This is the right-hand longitudinal of a laser cutter's welded frame and carries one guide rail. Positions: y from its front end, z down from its top.
- Legs, 80 square, below it: y 215, 1605, 2995.
- Cross members, 80 square, on the inner face: y 40, 905, 1770, 2635, 2995.
- Bearing pad on the rear end: y 3035.
- Cap, 76 x 116 x 6, welded on the front end: y 0.
- Rail seat on top, M5 on the centreline: y 45 to 2925, pitch 180.
- Bed ledge, inner face, M5: y 175, 1075, 1975, 2875; z 22.
- Outer face, M6: stops at y 114/134/154 and 2916/2936/2956, z 22; tensioner at y 78.3 and 113.3, z 70, and y 153.3, z 55/85.
- Guard, outer face, M5: y 2983/3025, z 20.
- Housing, underside, M6, 18 either side of centre: y 89, 704, 1319, 2189, 2914.
- A gantry puts 415 N anywhere between the legs; sag under 0.05 mm.
- 200 a year.

The sag limit picks the section. Over the 1390 mm between legs, 415 N bends an 80 x 80 x 6 tube by 0.072 mm, which fails. Stood on edge, 80 x 120 x 6 gives 0.026 mm. I take that in S235, sawn to 3035 mm; it welds readily to the legs and cross members.

Everything else hangs on this tube, and its inside can't be reached, so all 43 holes are tapped through the 6 mm wall. That is six turns of M6 or seven of M5. Most are drilled in a jig before welding. The 17 on top wait until the frame is welded, because they must lie in one straight line for the rail seat and welding heat would pull them out of it. The tube's own top need not be flat to rail accuracy, as long as the seat is levelled on it.

The model, in build123d:

```python
"""Right side tube. Here its front end lies at y = 85, z runs up from its mid-height (top at z = 60), and its outer face is at +x."""

from functools import cache
from build123d import *

Y_STROKE = (-1500, 1000)
Y_OVERRUN = 30
Y_RANGE = (Y_STROKE[0] - Y_OVERRUN, Y_STROKE[1] + Y_OVERRUN)
SIDES = (1, -1)  # above and below the belt's line
TUBE = 80
TUBE_WALL = 6
TUBE_R = 9
SIDE_TUBE_H = 120
RAIL_X = 790
FRAME_FRONT, FRAME_REAR, FRAME_TOP = 85, 3120, 740
LEDGE_SCREW_Z = 718
LEDGE_SCREW_YS = (260, 1160, 2060, 2960)
GANTRY_Y = 1870
SEAT_L = 3150
SHIMS = 17
SHIM_PITCH = 180
Y_RAIL_MID = FRAME_FRONT + SEAT_L / 2
SHIM_YS = [(k - SHIMS / 2) * SHIM_PITCH for k in range(SHIMS)]
PAD = (80, 20, 130)
PILLOW_H = 33.3
SHAFT_Y = FRAME_REAR + PAD[1] + PILLOW_H
SHAFT_Z = 670
Y_CENTRES = 3050
GUARD_Y = 3158
GUARD_SCREWS = (48, 90)
GUARD_SCREW_Z = 720
JAW = (44, 82, 8)
STOP_SCREWS = (30, 50, 70)
STOP_SCREW_Z = 718
Y_BUFFER = (30, 30, 8, 20)
STOP_YS = [GANTRY_Y + end + way * (JAW[1] / 2 + Y_BUFFER[1]) for end, way in zip(Y_RANGE, (-1, 1))]
SLIDER_SLOTS = (40, 75)
JACK_AT = 115
JACK_SCREWS = 15
RIB_YS = (150, 765, 1380, 2250, 2975)
RIB_SCREW_XS = (772, 808)
RIB_SCREW_Y = 24
EX, EY, EZ = Vector(1, 0, 0), Vector(0, 1, 0), Vector(0, 0, 1)
CUT = Mode.SUBTRACT


def spot(axis, u, v, s):
    """The point s along an axis, with u and v on the other two in the order x, y, z."""
    return Vector({"x": (s, u, v), "y": (u, s, v), "z": (u, v, s)}[axis])


def at(point, z=EZ, x=None):
    z = Vector(z).normalized()
    return Location(Plane(Vector(point), x_dir=(EY if abs(z.X) > 0.5 else EX) if x is None else x, z_dir=z))


def symmetric(half):
    return [*half, *[(-p[0], *p[1:]) for p in half[::-1]]]


def outline(points):
    """A sketch through (u, v) or (u, v, corner radius)."""
    with BuildSketch(mode=Mode.PRIVATE) as sketch:
        with BuildLine():
            Polyline(*[p[:2] for p in points], close=True)
        make_face()
        for u, v, radius in [p for p in points if len(p) == 3]:
            fillet(sketch.vertices().sort_by_distance((u, v, 0))[0], radius)
    return sketch.sketch


def prism(axis, points, span, mode=Mode.ADD):
    plane = {"x": Plane.YZ.offset(span[0]), "y": Plane.XZ.offset(-span[0]), "z": Plane.XY.offset(span[0])}[axis]
    extrude(plane * outline(points), amount=span[1] - span[0], dir=spot(axis, 0, 0, 1), mode=mode)


def holes(d, points, way, depth):
    with Locations(*[at(p, way) for p in points]):
        Cylinder(d / 2, depth, align=(Align.CENTER, Align.CENTER, Align.MIN), mode=CUT)


def box_tube(axis, w, h, span, wall=TUBE_WALL, r=TUBE_R):
    for inset, mode in ((0, Mode.ADD), (wall, CUT)):
        prism(axis, symmetric([(w / 2 - inset, inset - h / 2, r - inset), (w / 2 - inset, h / 2 - inset, r - inset)]), span, mode)


@cache
def make_right_side_tube():
    mid, idler = FRAME_TOP - SIDE_TUBE_H / 2, SHAFT_Y - Y_CENTRES
    with BuildPart() as tube:
        box_tube("y", TUBE, SIDE_TUBE_H, (FRAME_FRONT, FRAME_REAR))
        holes(6, [(x - RAIL_X, y + RIB_SCREW_Y, -SIDE_TUBE_H / 2) for x in RIB_SCREW_XS for y in RIB_YS], EZ, TUBE_WALL)
        holes(6, [(TUBE / 2, y + way * d, STOP_SCREW_Z - mid) for y, way in zip(STOP_YS, (-1, 1)) for d in STOP_SCREWS], -EX, TUBE_WALL)
        holes(5, [(0, Y_RAIL_MID + y, SIDE_TUBE_H / 2) for y in SHIM_YS], -EZ, TUBE_WALL)
        holes(5, [(-TUBE / 2, y, LEDGE_SCREW_Z - mid) for y in LEDGE_SCREW_YS], EX, TUBE_WALL)
        holes(6, [(TUBE / 2, idler + u, SHAFT_Z - mid + v) for u, v in tensioner_screws()], -EX, TUBE_WALL)
        holes(5, [(TUBE / 2, GUARD_Y - d, GUARD_SCREW_Z - mid) for d in GUARD_SCREWS], -EX, TUBE_WALL)
    return tube.part


def tensioner_screws():
    """Along the belt from the idler's axis, and across it."""
    return [*[(u, 0) for u in SLIDER_SLOTS], *[(JACK_AT, s * JACK_SCREWS) for s in SIDES]]


result = make_right_side_tube()
```
